This shaft turns a cooker's removable pot. z runs along it toward the pot.

- Two ball bearings, 20 × 47 × 14 mm, with back faces at z = −61 and −111, pressed on one from each end.
- Gearbox: hollow shaft, 14 mm bore, 5 mm key, from z = −182.5 to −119.5.
- A lip seal and a V-ring for a 20 mm shaft run between z = −43 and −30.
- The pot's hub slides on from the front: 18 mm bore from z = −18 to 5, coned open to 30 mm at z = −28. A 6 mm cross pin at z = −12 drives it.
- A 2 mm insulating washer lies under the hub's seat at z = 5. A hand nut, M10, clamps the pot from z = 11.6 onward; its thread ends at z = 27.
- Torque 8 N m, 16 at most; 45 rpm; about 50 N sideways from the pot.
- Hot fat and water at the front.
- 1,200 a year.

Bearings go on from both ends, so the thickest part is in the middle: a 24.5 mm collar between the two seats, which locates both inner rings. The seats are 20.01 mm for a light press. Ahead of the front one the shaft drops to 19.9 mm, so that the bearing slips over the seals' running surface without scoring it.

Stainless steel 303 turns freely and stands wet food. The shaft is turned from both ends; key seat and cross hole are then milled.

The gearbox end is weakest: 14 mm, less a 3 mm key seat. Taken as an 11 mm round, 16 N m gives 16 × 16,000 / (π × 11³) = 61 MPa in shear, which is low for this steel.

The front is made for a cook who can't see it. The 17.95 mm nose tapers to 15 mm, and the M10 stub to 6 mm, so a heavy pot finds its way on.

The model, in build123d:

```python
"""Spindle."""

from math import hypot
from build123d import *

PLATE = 3
BULKHEAD_Y = 42
POT_T = 2
POT_FLOOR = 8
HOUSING_AT = -BULKHEAD_Y - PLATE
SPINDLE_BEARINGS = (HOUSING_AT - 16, HOUSING_AT - 66)  # back faces of the two 6204
SPINDLE_END = 3
HUB_END = -28
PIN_AT = -12
PIN_D = 6
SPINDLE_KEY, SPINDLE_KEY_AT = (5, 40, 3, 2.3), -148  # DIN 6885


def pierce(plane, points, d, depth=6):
    """Round holes that reach depth to both sides of the plane."""
    with BuildSketch(plane) as holes:
        with Locations(*points):
            Circle(d / 2)
    extrude(holes.sketch, depth, both=True, mode=Mode.SUBTRACT)


def chamfered(profile):
    """The corners (diameter, z) of a closed profile; a third number chamfers that corner."""
    corners = []
    for before, (d, z, *size), after in zip([profile[-1], *profile], profile, [*profile[1:], profile[0]]):
        for other in (before, after) if size else ():
            run = hypot((other[0] - d) / 2, other[1] - z)
            corners.append((d + (other[0] - d) * size[0] / run, z + (other[1] - z) * size[0] / run))
        corners += [] if size else [(d, z)]
    return corners


def turned(profile, plane=Plane.XZ, mode=Mode.ADD):
    """Revolves a profile of (diameter, z) corners about the plane's y axis."""
    with BuildSketch(plane) as section:
        Polygon(*[(d / 2, z) for d, z in chamfered(profile)], align=None)
    revolve(section.sketch, Axis(plane.origin, plane.y_dir), mode=mode)


def keyseat(key, d, z):
    """A round-ended seat in the +x side of a shaft."""
    with BuildSketch(Plane.YZ.offset(d / 2 - key[2])) as seat:
        with Locations((0, z)):
            SlotOverall(key[1], key[0], rotation=90)
    extrude(seat.sketch, key[0], mode=Mode.SUBTRACT)


HUB_BORE = 18
STUB_END, STUB_RELIEF, NOSE_D = POT_FLOOR + POT_T + 14, SPINDLE_END + 4, 15
FRONT_SEAT, REAR_SEAT = SPINDLE_BEARINGS
BEARING_SEAT, TAIL_D, SEAL_TRACK = 20.01, 13.98, 19.9  # k6 in the 6204, f7 in the gearbox; the front bearing slips over the seals' track
SPINDLE = [(0, -176), (TAIL_D, -176, 1), (TAIL_D, REAR_SEAT - 1.5), (BEARING_SEAT, REAR_SEAT - 1.5, 0.8), (BEARING_SEAT, REAR_SEAT + 14), (24.5, REAR_SEAT + 14, 0.3),
           (24.5, FRONT_SEAT, 0.3), (BEARING_SEAT, FRONT_SEAT), (BEARING_SEAT, FRONT_SEAT + 14), (SEAL_TRACK, FRONT_SEAT + 15), (SEAL_TRACK, HUB_END),
           (HUB_BORE - 0.05, HUB_END + 3), (HUB_BORE - 0.05, SPINDLE_END - 3), (NOSE_D, SPINDLE_END), (10, SPINDLE_END), (10, STUB_END - 3.5), (6, STUB_END), (0, STUB_END)]
RELIEF_D = 7.7  # DIN 76 for M10

with BuildPart() as spindle:
    turned(SPINDLE)
    turned([(RELIEF_D, SPINDLE_END), (12, SPINDLE_END), (12, STUB_RELIEF), (RELIEF_D, STUB_RELIEF)], mode=Mode.SUBTRACT)
    keyseat(SPINDLE_KEY, 14, SPINDLE_KEY_AT)
    pierce(Plane.YZ, [(0, PIN_AT)], PIN_D, depth=HUB_BORE)

result = spindle.part
```
